- Holds the spinning bell of a drone's motor in its bearings; 800 a year.
- Datum: the motor's foot; z runs toward the propeller.
- Two 6004 bearings (20 × 42 × 12) sit at z 3 to 15 and 46 to 58, with a spacer between the inner rings. Those rings are 27 mm outside, and the outer rings begin at 27.2.
- The bell's hub, bored 20.04, sits from z 58 to 80. A parallel key, 4 × 4 × 10, stops the shaft turning in it.
- A cup bored 20.05, with its floor at z 93.5, sits on the bell and centres the propeller. An M8 screw through it, reaching down to z 83, clamps the whole stack with 19 kN.
- Thrust is 450 N, either way, since some motors hang. The propeller's torque doesn't pass through the shaft.
- The bell's magnets reach the stator 33 mm before home and pull hard.
- Rain.

This shaft is mostly a clamp bolt with bearing seats. It is turned from 420 stainless steel, for wet running, and ground to 20.01 mm from z 3 to 93, so one pass makes the seats for bearings, bell and cup.

A head 26 mm across and 2.5 thick bears on the lower inner ring and stays clear of the outer one. The M8 screw pulls against it, so the stack is held both ways, as a hanging motor needs.

The top ends at z 93, half a millimetre below the cup's floor. The screw therefore clamps the bell and not the shaft's end, and has 10 mm of thread. That end also meets the bell's hub 35 mm before home, before the magnets pull.

A 15 mm bore, 50 deep, saves mass. Its ring of 137 mm² carries the 19 kN at 139 MPa. The key's seat, 2.5 deep at z 70, lies beyond the bore and 4 mm clear of the thread's drill hole.

CAD program (CadQuery, mm):

```python
"""Motor shaft."""

import cadquery as cq

PITCH = {3: 0.5, 4: 0.7, 5: 0.8, 6: 1, 8: 1.25}
LEAD_IN = 0.5
BASE_TOP = 58
SHAFT_D = 20
BEARING_W = 12
JOURNAL_D = 20.01
BEARING_Z = (3, BASE_TOP - BEARING_W)
SHAFT_HEAD, SHAFT_TOP, SHAFT_BORE, SHAFT_BORE_L, SHAFT_THREAD = 26, 93, 15, 50, 16  # its end guides the bell before the magnets pull
KEY_W = 4
KEY_L = 10
KEY_Z = 70
KEY_SEAT = 2.5


def drill_depth(m, thread):
    return thread + 3 * PITCH[m]


def tap_blind(part, m, thread):
    """A blind thread down from the top of the part, with the tap drill's run-out."""
    part = part.faces(">Z").workplane().hole(m, thread)
    return part.faces(">Z").workplane().hole(m - PITCH[m], drill_depth(m, thread))


def lathed(*profile):
    """A solid of revolution about z through (radius, z)."""
    return cq.Workplane("XZ").polyline(profile).close().revolve(360, (0, 0, 0), (0, 1, 0))


SHAFT_OUTSIDE = [(SHAFT_HEAD / 2, 0.5), (SHAFT_HEAD / 2, BEARING_Z[0]), (JOURNAL_D / 2, BEARING_Z[0]), (JOURNAL_D / 2, SHAFT_TOP - LEAD_IN), (JOURNAL_D / 2 - LEAD_IN, SHAFT_TOP)]
KEY_BED = cq.Plane(origin=(SHAFT_D / 2 - KEY_SEAT, 0, KEY_Z), xDir=(0, 0, 1), normal=(1, 0, 0))

shaft = lathed((0, SHAFT_OUTSIDE[0][1]), *SHAFT_OUTSIDE, (0, SHAFT_TOP))
shaft = shaft.faces("<Z").workplane().hole(SHAFT_BORE, SHAFT_BORE_L)
shaft = tap_blind(shaft, 8, SHAFT_THREAD)
shaft = shaft.cut(cq.Workplane(KEY_BED).slot2D(KEY_L, KEY_W).extrude(KEY_W))

result = shaft
```
